- Seats one corner of a hanging robot arm's base on the underside of a welded steel slide plate.
- The base is 380 mm square, with M16 screws on a 340 mm square that thread into the slide plate above the pads.
- Two opposite corners are also located by 12 mm dowels, 30 mm from the screw along one side of the base.
- All four seats must lie in one plane after welding.
- One corner takes up to 6.5 kN of pull; sudden turns of the arm load each dowel with up to 6.7 kN sideways.
- 160 a year, and one pattern should suit every corner.

Facing a whole slide plate to seat four corners would waste machining. Four raised discs leave only small areas to mill, and they are faced in one plane once they are welded on.

Each is cut from 12.7 mm S235 plate, 150 mm across, and faced to 12 mm. An 18 mm clearance hole in the middle passes the M16 screw, so the thread stays in the thicker plate and the pad is simply clamped.

A 12 mm reamed hole lies 30 mm from the centre. The dowel's shear is 6,700 / 113 = 59 MPa. Every pad has this hole although only two receive a dowel; turned by half a turn, the same disc fits either side. Welding can shift a disc by some tenths of a millimetre, too much for two dowels to enter the base, so the hole is only drilled to 10 mm beforehand. It is bored and reamed to 12 mm after welding, in the set-up that faces the seats.

The part in CadQuery (millimetres):

```python
"""Arm pad."""

import cadquery as cq

CLEAR = {3: 3.4, 4: 4.5, 5: 5.5, 6: 6.6, 8: 9, 10: 11, 12: 13.5, 16: 18, 20: 22}
ARM_PAD_D = 150
ARM_PAD_T = 12
BASE_BOLT = 170
BASE_DOWEL = 140

result = (
    cq.Workplane("XY")
    .circle(ARM_PAD_D / 2)
    .extrude(ARM_PAD_T)
    .faces(">Z")
    .workplane(origin=(0, 0, 0))
    .pushPoints([(0, 0)])
    .hole(CLEAR[16])
    .pushPoints([(BASE_DOWEL - BASE_BOLT, 0)])
    .hole(12)
)
```
